- Foot of a 20 kg bench robot arm; houses its first drive. 200 a year.
- Datum: centre of the underside, z up, x to the rear.
- Stand: M14 screws at (±43, ±137); 8 mm pins at (0, ±131), 6 mm high.
- Drive on the z axis: 78 mm spigot, 95 mm flange seated at z 146, reaching down to z 30 with its plugs. Ten M3 screws on an 84 mm circle, every 30° except 0° and 180°; 3 mm dowel at 45°.
- Stop ring: five round-ended keys 4.9 mm wide, centred at radius 48, from 105° every 72°, z 159 to 163. They bring 290 N m in a crash.
- Turning column: 105 mm across, from z 163.5.
- Rear panel: 100 × 50 mm at z 46, M4 at ±44 and ±18. Behind it, two sockets and a button take up y ±36 and z 34 to 58.
- Floor plate: 220 mm square, 3 mm thick, M4 at (±94, ±94).
- Inside: a cable loop that reaches out to x −89 and y 91.
- Tilt: 130 N m.

A wide foot for the cable loop and a narrow neck for the drive make a hollow, tapering shape. Cast in A356 on one sand core, it needs little machining and only a pattern and a core box, which suits 200 a year.

The foot is 231 mm square with 7 mm walls and tapers to the column's 105 mm. The drive's 78 mm seat has a land 14 mm long. Its flange lies in a 96.5 mm recess.

Two lugs carry open, spot-faced slots for the M14 screws. One pin enters a reamed hole and the other a slot that points at it, so their spacing cannot jam.

Threads get thicker metal: a 9 mm pad behind the panel and four corner bosses for the floor plate.

The neck is the tight spot. Behind the keyways 2 mm of wall remains, and each key pushes with 290 / 5 / 0.049 = 1.2 kN in a crash. That has to be tested.

The model, in CadQuery:

```python
"""Base."""

import math
import cadquery as cq

LEAD = 0.5
SEAM = 0.5  # between links that turn on each other
NIP = 0.01
STOCK = 2.5  # left on a casting's machined faces
CAST_FILLET = 3
PITCH = {3: 0.5, 4: 0.7}
DOWEL = 8  # length of the pins that clock the drives, hubs and links
BOLT_X = 43
BOLT_Y = 137
BASE_PIN, BASE_PIN_Y, BASE_PIN_OUT = 8, 131, 6  # two pins under the lugs bring the base back to its place
PIN_SLOT, PIN_SLOT_TRAVEL = BASE_PIN + 2 * NIP, 2  # the near pin stands in a reamed hole, the far one in a slot that points at it
BASE, BASE_R, SKIRT, SKIRT_DRAFT, BASE_WALL = 231, 41, 86, 1.6, 7
NECK, NECK_FOOT, NECK_TOP, EAVES_R = 105, 145, 163, 4
LUG, LUG_REACH, LUG_T, LUG_R, LUG_SLOT = 130, 150, 13, 8, 16
SPOT_FACE, LUG_SEAT = 30, 11.5  # machined seats under the base screws' washers
J1_SEAT = 146
FLOOR_RECESS = 7
FLOOR_SIDE = 221
FLOOR_R = 36
FLOOR_SCREW = 94
FLOOR_BOSS = 20
FLOOR_BOSS_H = 22
PANEL_W, PANEL_H, PANEL_Z, PANEL_X, PANEL_PAD, PANEL_R = 100, 50, 46, 112.5, 9, 6
WINDOW_W, WINDOW_H, PANEL_SCREW = 74, 34, (44, 18)
LAND = 14
CAN_FLANGE = 5
UNIT_SCREWS = 12
S20_OD, S20_FLANGE, S20_CIRCLE, S20_BODY = 95, 8, 84, 74
S20_SPIGOT, S20_RECESS = S20_BODY + 4, S20_OD + 1.5
STOP_ANGLE, KEYS, KEY, KEY_CIRCLE = 105, 5, 5, 96
STOP_FOOT = J1_SEAT + CAN_FLANGE + S20_FLANGE  # the stop block lies on the reducer's flange, under ten of its screws


def polar(r, angle):
    return r * math.cos(math.radians(angle)), r * math.sin(math.radians(angle))


def corners(x, y):
    return [(x, y), (-x, y), (-x, -y), (x, -y)]


def top(z):
    return cq.Plane((0, 0, z), (1, 0, 0), (0, 0, 1))


def bottom(z):
    """Seen from below: its y runs toward -y."""
    return cq.Plane((0, 0, z), (1, 0, 0), (0, 0, -1))


def panel(depth=0):
    return cq.Workplane("YZ", origin=(PANEL_X - depth, 0, PANEL_Z))


def drill(body, face, spots, d, depth):
    return body.cut(cq.Workplane(face).pushPoints(spots).circle(d / 2).extrude(-depth))


def tap(body, face, spots, d, depth):
    """Blind threaded holes, with their tapping drill's run-out."""
    body = drill(body, face, spots, d, depth)
    return drill(body, face, spots, d - PITCH[d], depth + 3 * PITCH[d])


def ream(body, face, spots, d, depth):
    """Blind reamed holes; their drill goes 1 deeper."""
    body = drill(body, face, spots, d, depth)
    return drill(body, face, spots, d - 0.2, depth + 1)


def rounded(width, height, r):
    return cq.Sketch().rect(width, height).vertices().fillet(r)


def shoulder(side, r, z, d, z_top):
    """From a rounded square up to a circle that starts at -73 degrees."""
    up = cq.Vector(0, 0, 1)
    square = cq.Workplane("XY", origin=(0, 0, z)).rect(side, side).val()
    square = square.fillet2D(r, square.Vertices())
    disc = cq.Wire.makeCircle(d / 2, cq.Vector(0, 0, z_top), up).rotate(cq.Vector(0, 0, 0), up, -73)
    return cq.Workplane(obj=cq.Solid.makeLoft([square, disc], True))


def base_skin():
    side, r = BASE - 2 * SKIRT_DRAFT, BASE_R - SKIRT_DRAFT
    neck = cq.Solid.makeCone(NECK / 2 + 0.4, NECK / 2, NECK_TOP - NECK_FOOT, cq.Vector(0, 0, NECK_FOOT), cq.Vector(0, 0, 1))
    skin = (
        cq.Workplane("XY")
        .placeSketch(rounded(BASE, BASE, BASE_R))
        .extrude(SKIRT, taper=math.degrees(math.atan(SKIRT_DRAFT / SKIRT)))
        .union(shoulder(side, r, SKIRT, NECK + 0.8, NECK_FOOT))
        .union(cq.Workplane(obj=neck))
        .edges()
        .filter(lambda e: any(abs(e.Center().z - z) < 0.01 for z in (SKIRT, NECK_FOOT)))
        .fillet(EAVES_R)
    )

    x, y = BASE / 2 - BASE_R, BASE / 2 - 1
    lugs = cq.Wire.makePolygon(
        [cq.Vector(*p) for p in [
            (LUG / 2, y), (LUG / 2, LUG_REACH), (-LUG / 2, LUG_REACH), (-LUG / 2, y), (-x, y), (-x, -y),
            (-LUG / 2, -y), (-LUG / 2, -LUG_REACH), (LUG / 2, -LUG_REACH), (LUG / 2, -y), (x, -y), (x, y)]],
        close=True,
    )
    lugs = lugs.fillet2D(LUG_R, [v for v in lugs.Vertices() if abs(abs(v.X) - LUG / 2) < 0.01])
    skin = skin.union(cq.Workplane("XY").add(lugs).toPending().extrude(LUG_T, taper=1.5))

    cove = (  # a cove where each lug meets the skirt
        cq.Sketch()
        .push([(0, LUG_T)])
        .rect(BASE + 2 * CAST_FILLET - 0.8, 2 * CAST_FILLET)
        .reset()
        .push([(side * (BASE / 2 + CAST_FILLET - 0.4), LUG_T + CAST_FILLET) for side in (-1, 1)])
        .circle(CAST_FILLET, mode="s")
        .reset()
    )
    return skin.union(cq.Workplane("YZ").placeSketch(cove).extrude(LUG / 2 - 1, both=True))


def base_room():
    """The cored inside."""
    side, r = BASE - 2 * BASE_WALL, BASE_R - BASE_WALL
    eaves, roof = SKIRT - 3, J1_SEAT - LAND
    bosses = (  # for the bottom plate's screws
        cq.Workplane("XY", origin=(0, 0, FLOOR_RECESS - STOCK))
        .polarArray(FLOOR_SCREW * math.sqrt(2) + FLOOR_BOSS / 2, 45, 360, 4)
        .slot2D(2 * FLOOR_BOSS, FLOOR_BOSS)
        .extrude(FLOOR_BOSS_H - FLOOR_RECESS + STOCK)
        .faces(">Z")
        .edges()
        .fillet(CAST_FILLET + 1)
    )
    pad = (  # pad behind the connector panel
        panel(PANEL_PAD)
        .placeSketch(rounded(PANEL_W + 2, PANEL_H + 2, PANEL_R))
        .extrude(PANEL_PAD - 3, taper=-50)
    )
    return (
        cq.Workplane("XY")
        .placeSketch(rounded(side, side, r))
        .extrude(eaves, taper=math.degrees(math.atan(SKIRT_DRAFT / eaves)))
        .union(shoulder(side - 2 * SKIRT_DRAFT, r - SKIRT_DRAFT, eaves, NECK + BASE_WALL, roof))
        .edges()
        .filter(lambda e: abs(e.Center().z - eaves) < 0.1)
        .fillet(CAST_FILLET)
        .cut(bosses)
        .edges()
        .filter(lambda e: FLOOR_RECESS <= e.Center().z <= FLOOR_BOSS_H + 1)
        .fillet(CAST_FILLET)
        .cut(pad)
    )


# stepped bores for the reducer, open to the room below
base_seat = (
    cq.Workplane("XZ")
    .polyline([
        (0, NECK_TOP),
        (S20_RECESS / 2 + LEAD, NECK_TOP),
        (S20_RECESS / 2, NECK_TOP - LEAD),
        (S20_RECESS / 2, J1_SEAT),
        (S20_SPIGOT / 2 + LEAD, J1_SEAT),
        (S20_SPIGOT / 2, J1_SEAT - LEAD),
        (S20_SPIGOT / 2, J1_SEAT - LAND - 1),
        (0, J1_SEAT - LAND - 1),
    ])
    .close()
    .revolve(360, (0, 0, 0), (0, 1, 0))
)
floor = cq.Workplane("XY").placeSketch(rounded(FLOOR_SIDE, FLOOR_SIDE, FLOOR_R)).extrude(FLOOR_RECESS)
lug_slots = (
    cq.Workplane("XY")
    .pushPoints(corners(BOLT_X, BOLT_Y + LUG_SLOT))
    .slot2D(3 * LUG_SLOT, LUG_SLOT, 90)
    .extrude(LUG_T)
)
pin_slot = (
    cq.Workplane("XY")
    .center(0, BASE_PIN_Y)
    .slot2D(PIN_SLOT_TRAVEL + PIN_SLOT, PIN_SLOT, 90)
    .extrude(BASE_PIN_OUT + SEAM)
)
key_ways = (
    cq.Workplane("XY", origin=(0, 0, NECK_TOP))
    .polarArray(KEY_CIRCLE / 2 - KEY, STOP_ANGLE, 360, KEYS)
    .slot2D(3 * KEY, KEY)
    .extrude(STOP_FOOT - SEAM - NECK_TOP)
)
panel_seat = panel().placeSketch(rounded(PANEL_W + 1, PANEL_H + 1, PANEL_R + 0.5)).extrude(BASE_WALL)
window = panel().placeSketch(rounded(WINDOW_W, WINDOW_H, PANEL_R + 0.5)).extrude(-PANEL_PAD)

base = (
    base_skin()
    .cut(base_room())
    .cut(base_seat)
    .cut(floor)
    .cut(lug_slots)
    .cut(pin_slot)
    .cut(key_ways)
    .cut(panel_seat)
    .cut(window)
)

# two opposite screws of the reducer's circle hold its cartridge together on the bench
unit_screws = [polar(S20_CIRCLE / 2, 360 * k / UNIT_SCREWS) for k in range(UNIT_SCREWS) if k % (UNIT_SCREWS // 2)]
base = tap(base, top(J1_SEAT), unit_screws, 3, 9)
base = ream(base, top(J1_SEAT), [polar(S20_CIRCLE / 2, 1.5 * 360 / UNIT_SCREWS)], 3, DOWEL / 2 + SEAM)
base = tap(base, bottom(FLOOR_RECESS), corners(FLOOR_SCREW, FLOOR_SCREW), 4, 8.5)
base = ream(base, bottom(0), [(0, BASE_PIN_Y)], BASE_PIN, BASE_PIN_OUT + SEAM)
base = drill(base, panel().plane, corners(*PANEL_SCREW), 4, PANEL_PAD)
base = drill(base, top(LUG_T), corners(BOLT_X, BOLT_Y), SPOT_FACE, LUG_T - LUG_SEAT)

result = base
```
